The lower half of the pod of a 675 g hand-launched racing aircraft, which lands on it in grass. X runs aft from the nose, Z up from the joint with the upper half (Z 0). In mm:
- The wing roots meet its sides at half widths of 56 (X 62), 39 (X 174) and 22 (X 243).
- The nose cap meets it near X 20 to 27. A tail shell with a 1.2 wall sleeves over it from X 240.
- A wear plate, 94 × 36.5 × 1.6, corners R4, is glued underneath from X 27.5.
- An equipment tray, 2 thick, lies at Z −18. Nuts and a 20 wide battery strap (X 90) stand below it.
- A controller, 50 × 25, lies at Z −16 from X 203; air must pass on aft.
- Wing tubes of 6 and 8 cross on Z 0 at X 156 and 212.
- Two plywood frames, 2 thick, stand on the tray 14.6 either side of the centre. From X 232 aft they are 16 high, centred on Z 0.
- At X 228 a servo socket, 10.4 wide, passes through each frame toward the wing root. It reaches down to Z −1.3, and the wing's plug enters it through the pod's side.
- In a 20 g turn the battery presses down with 44 N.
- 5,000 a year.

Grass landings call for a skin that springs back, and 5,000 a year pays for a tool. I steam-mould it in expanded polypropylene, parted on the glue face, so that one core forms the whole inside.

Ahead of the tail the walls are about 5 to 8 mm thick at the joint, which gives the glue a broad face. A flat floor at Z −18 carries the tray. Even on only 1,000 mm² of floor the battery's 44 N is 0.044 MPa, little for this foam.

Below the floor I sink a 3 mm channel for the strap and 3 mm wells for the nuts, so the tray still lies flat. The wear plate's recess is 1.2 mm deep: the plate's edge is mostly sheltered and its face stands 0.4 mm proud.

Half-round grooves take the wing tubes. At the tail the foam steps in by the shell's wall and a glue line, and runs on as two prongs inside it. The gap between them lets the cooling air out.

The part in CadQuery (millimetres):

```python
"""Belly shell."""

import math
import cadquery as cq

RIGHT, LEFT = 1, -1
FOAM_DRAFT = 1.5
GLUE = 0.1  # bond line
WALL = 1.2  # moulded plastic shells
PLY = 2
CUT_PLAY = 0.3
NOSE_X, TAIL_X = 4.5, 298
POD = [
    (NOSE_X, 36, -10, 19, 3.5),
    (10, 47, -18.5, 27, 3.5),
    (26, 53.5, -25, 33, 3.5),
    (62, 56, -28.5, 37.5, 3.5),
    (108, 52, -29, 38, 3.4),
    (174, 39, -26.5, 34, 3),
    (243, 22, -23, 27.5, 2.4),
    (268, 19.3, -20.5, 24.5, 2.3),
    (TAIL_X, 17.7, -18, 21, 2.2),
]
NOSE_SEAM_X, NOSE_SEAM_BOW, NOSE_SEAM_HALF = 26.5, 6, 27
TAIL_SEAM_X, TAIL_SEAM_BOW, TAIL_SEAM_HALF = 240.5, 5.5, 22
BAY = [(12, 43, -21, 26, 4.5), (55, 50, -23, 28, 4.5), (105, 47.5, -23, 28, 4.5), (150, 39, -22, 27, 4), (200, 26.5, -20, 25, 3), (243, 16.5, -17, 21, 2.5), (268, 13.8, -15, 19, 2.4)]
FLOOR_Z = -18
SPIGOT_END_X, VENT_NOTCH_L, VENT_NOTCH_W, PRONG_Z = 254, 10, 27, -12  # the foam runs on inside the tail shells
SKID_X, SKID_L, SKID_W, SKID_R = 27.5, 94, 36.5, 4
SKID_SUNK = 1.2
JOINERS = [(156, 6, 200), (212, 8, 400)]  # X, diameter, length
LEAD_X_AT_ROOT = 228
PLUG_W = 7.8
SHROUD_WALL = 1.2
SHROUD_PLAY = 0.1
TRAY = [(29, 35), (37, 40), (129, 39), (150, 27), (190, 18), (200, 8), (232, 8)]  # X, half width
FRAME_Y = 14.6
FRAME_TAPER_X = (205, 232)
FRAME_END_H = 16
BATTERY_W = 34
STRAP_X = 90
STRAP_W = 20
STRAP_SLOT_W = 3
ESC_X = 203
ESC_L = 50
ESC_W = 25
BOARD_X = 82.5
BOARD_Y = 30
BOARD_HOLES = (85, 11)
SOCKET_SCREWS_APART = 15
BATTERY_SOCKET_X = 6
TRAY_Z = FLOOR_Z + PLY
FRAME_OUTER_Y = FRAME_Y + PLY / 2


def tan(degrees):
    return math.tan(math.radians(degrees))


def last_up_to(values, at):
    """The index of the last of some rising values that is not above a given one."""
    return sum(value <= at for value in values) - 1


def fair(rows, at):
    """The row at any first value, on smooth curves that pass through the rows and never overshoot them."""
    rates = [[(v - u) / (b[0] - a[0]) for u, v in zip(a, b)] for a, b in zip(rows, rows[1:])]
    slopes = [rates[0], *([2 * p * q / (p + q) if p * q > 0 else 0 for p, q in zip(a, b)] for a, b in zip(rates, rates[1:])), rates[-1]]
    k = min(max(last_up_to([row[0] for row in rows], at), 0), len(rows) - 2)
    step = rows[k + 1][0] - rows[k][0]
    t = (at - rows[k][0]) / step
    return [(1 + 2 * t) * (1 - t) ** 2 * a + t * (1 - t) ** 2 * step * p + t * t * (3 - 2 * t) * b + t * t * (t - 1) * step * q
            for a, b, p, q in zip(rows[k], rows[k + 1], slopes[k], slopes[k + 1])][1:]


def spaced(start, end, count):
    return [start + (end - start) * k / (count - 1) for k in range(count)]


def pod_row(x):
    """Half width, belly, crown and fullness at X. Faired over the root of the distance, which rounds the nose."""
    return fair([(math.sqrt(row[0] - NOSE_X), *row[1:]) for row in POD], math.sqrt(x - NOSE_X))


def arch(x, half, foot, top, fullness):
    """Half of a section across X, from side to side at the height foot. Its flanks lean in by the foam's draft."""
    lean, turns = tan(FOAM_DRAFT) * abs(top - foot), spaced(0, math.pi, 401)
    rises = [0, *(math.sin(t) ** (2 / fullness) for t in turns[1:-1]), 0]
    fine = [cq.Vector(x, (half - lean * r) * math.copysign(abs(math.cos(t)) ** (2 / fullness), math.cos(t)), foot + (top - foot) * r) for t, r in zip(turns, rises)]
    run = [0]
    for a, b in zip(fine, fine[1:]):
        run.append(run[-1] + (b - a).Length)
    spots = [(last_up_to(run, s), s) for s in spaced(0, run[-1], 17)[1:-1]]
    points = [fine[0], *(fine[i] + (fine[i + 1] - fine[i]) * ((s - run[i]) / (run[i + 1] - run[i])) for i, s in spots), fine[-1]]
    ways = [cq.Vector(0, -lean, way * (top - foot)).normalized() * (run[-1] / 16) for way in (1, -1)]
    return cq.Edge.makeSpline(points, tangents=ways, parameters=[float(k) for k in range(17)], scale=False)


def half_body(row_at, stations, wall=0.0):
    """The lower half of a body, lofted through its rows. It runs on past Z 0, the joint between the halves."""
    foot, sections = (2 if wall else 1), []
    for x in stations:
        half, belly, _, fullness = row_at(x)
        half, top = half - wall + tan(FOAM_DRAFT) * foot, belly + wall
        joint = cq.Edge.makeLine(cq.Vector(x, -half, foot), cq.Vector(x, half, foot))
        sections.append(cq.Wire.assembleEdges([arch(x, half, foot, top, fullness), joint]))
    return cq.Workplane(obj=cq.Solid.makeLoft(sections))


def pod_skin():
    return half_body(pod_row, spaced(16, TAIL_X, 30))


def pocket(x, y, length, width, mouth, floor, radius=0.0):
    """A drafted pocket or post between two heights, length by width at its floor."""
    depth = abs(floor - mouth)
    grow = depth * tan(FOAM_DRAFT)
    plan = cq.Workplane(cq.Plane((x, y, mouth), (1, 0, 0), (0, 0, floor - mouth)))
    if radius:
        outline = cq.Sketch().rect(length + 2 * grow, width + 2 * grow).vertices().fillet(radius + grow)
        plan = plan.placeSketch(outline)
    else:
        plan = plan.rect(length + 2 * grow, width + 2 * grow)
    return plan.extrude(depth, taper=FOAM_DRAFT)


def bore(x, y, diameter, mouth, floor):
    """A drafted round hole or boss between two heights, with its diameter at the floor."""
    depth = abs(floor - mouth)
    return cq.Solid.makeCone(diameter / 2 + depth * tan(FOAM_DRAFT), diameter / 2, depth, cq.Vector(x, y, mouth), cq.Vector(0, 0, floor - mouth))


def rod(start, end, diameter):
    way = cq.Vector(end) - cq.Vector(start)
    return cq.Solid.makeCylinder(diameter / 2, way.Length, cq.Vector(start), way)


def nose_seam():
    """The plan of the foam shells: from the bowed seam of the nose to that of the tail."""
    turn = (NOSE_SEAM_X - NOSE_SEAM_BOW / 3, NOSE_SEAM_HALF * 2 / 3)
    return (
        cq.Workplane("XY")
        .moveTo(*tail_seam_end(RIGHT))
        .lineTo(TAIL_SEAM_X - 20, 40)
        .lineTo(TAIL_SEAM_X - 20, 70)
        .lineTo(NOSE_SEAM_X, 70)
        .lineTo(NOSE_SEAM_X, NOSE_SEAM_HALF)
        .tangentArcPoint(turn, relative=False)
        .threePointArc((NOSE_SEAM_X - NOSE_SEAM_BOW, 0), (turn[0], -turn[1]))
        .tangentArcPoint((NOSE_SEAM_X, -NOSE_SEAM_HALF), relative=False)
        .lineTo(NOSE_SEAM_X, -70)
        .lineTo(TAIL_SEAM_X - 20, -70)
        .lineTo(TAIL_SEAM_X - 20, -40)
        .lineTo(*tail_seam_end(LEFT))
        .threePointArc((TAIL_SEAM_X, 0), tail_seam_end(RIGHT))
        .close()
    )


def tail_seam_end(side):
    """Where the arc of the tail seam ends, clear of the pod."""
    radius, y = (TAIL_SEAM_HALF**2 + TAIL_SEAM_BOW**2) / (2 * TAIL_SEAM_BOW), TAIL_SEAM_HALF + 6
    return TAIL_SEAM_X + radius - math.sqrt(radius**2 - y**2), side * y


def between_seams():
    return nose_seam().extrude(-45, taper=FOAM_DRAFT)


def tail_inside(wall):
    return half_body(pod_row, spaced(TAIL_SEAM_X - 5, TAIL_X, 8), wall)


def bay():
    return half_body(lambda x: fair(BAY, x), spaced(BAY[0][0], BAY[-1][0], 20))


def shell_blank():
    """A foam shell's outside, with the spigot for the tail."""
    spigot = (
        tail_inside(WALL + GLUE)
        .intersect(pocket(SPIGOT_END_X - 30, 0, 58, 60, 0, -35))
        .cut(pocket(SPIGOT_END_X, 0, 2 * VENT_NOTCH_L - 1, 60, -30, PRONG_Z))
    )
    return pod_skin().intersect(between_seams()).union(spigot)


def joiner_ways():
    return [rod((x, -65, 0), (x, 65, 0), diameter + GLUE) for x, diameter, _ in JOINERS]


def belly_band(inner, outer):
    """What lies between two depths under the belly's centre line, along the skid."""
    stations = spaced(SKID_X - 4, SKID_X + SKID_L + 4, 9)
    near, far = ([(x, pod_row(x)[1] - depth) for x in stations] for depth in (inner, outer))
    return (
        cq.Workplane("XZ")
        .spline(near)
        .lineTo(*far[-1])
        .spline(far[-2::-1], includeCurrent=True)
        .close()
        .extrude(SKID_W, both=True)
    )


def belly_outside():
    recess = pocket(SKID_X + SKID_L / 2, 0, SKID_L + 2 * GLUE, SKID_W + 2 * GLUE, -35, -20, SKID_R).intersect(belly_band(-SKID_SUNK, 4))
    return shell_blank().cut(recess)


def board_holes():
    corners = [(along * BOARD_HOLES[0] / 2, across * BOARD_HOLES[1] / 2) for along in (1, -1) for across in (1, -1)]
    return [*corners, *((BATTERY_SOCKET_X + along * SOCKET_SCREWS_APART / 2, 0) for along in (1, -1))]


def board_screws():
    return [(BOARD_X + x, BOARD_Y + y) for x, y in board_holes()]


def tail_beds():
    """A shell's room for the frames, and for the root sockets that pass through them."""
    shroud = SHROUD_WALL + SHROUD_PLAY + GLUE
    return [pocket(SPIGOT_END_X, 0, 2 * (SPIGOT_END_X - FRAME_TAPER_X[1]) + 10, 2 * (FRAME_OUTER_Y + GLUE), 1, -(FRAME_END_H / 2 + GLUE)),
            pocket(LEAD_X_AT_ROOT, 0, PLUG_W + 2 * shroud, 70, 1, -shroud)]


def belly_rooms():
    above_floor = (
        cq.Workplane("XZ")
        .polyline([(0, FLOOR_Z), (ESC_X - 2, FLOOR_Z), (ESC_X - 1, TRAY_Z - GLUE), (TAIL_X, TRAY_Z - GLUE), (TAIL_X, 5), (0, 5)])
        .close()
        .extrude(60, both=True)
    )
    return [
        bay().intersect(above_floor),
        pocket(ESC_X + ESC_L / 2, 0, ESC_L + 1, ESC_W + 0.4, 1, TRAY_Z - GLUE, 1),
        pocket(TRAY[-1][0] - 20, 0, 40 + 2 * CUT_PLAY, 2 * (TRAY[-1][1] + CUT_PLAY), TRAY_Z + 1, FLOOR_Z, 3),
        pocket(SPIGOT_END_X, 0, 2 * VENT_NOTCH_L, VENT_NOTCH_W, 2, -26, 3),
        pocket(STRAP_X, 0, STRAP_W + 3, BATTERY_W + 10, FLOOR_Z + 1, FLOOR_Z - STRAP_SLOT_W, 2),
        *tail_beds(),
        *(bore(x, y, 5.5, FLOOR_Z + 1, FLOOR_Z - 3) for x, y in board_screws()),
        *joiner_ways(),
    ]


belly = belly_outside()
for room in belly_rooms():
    belly = belly.cut(room)

result = belly
```
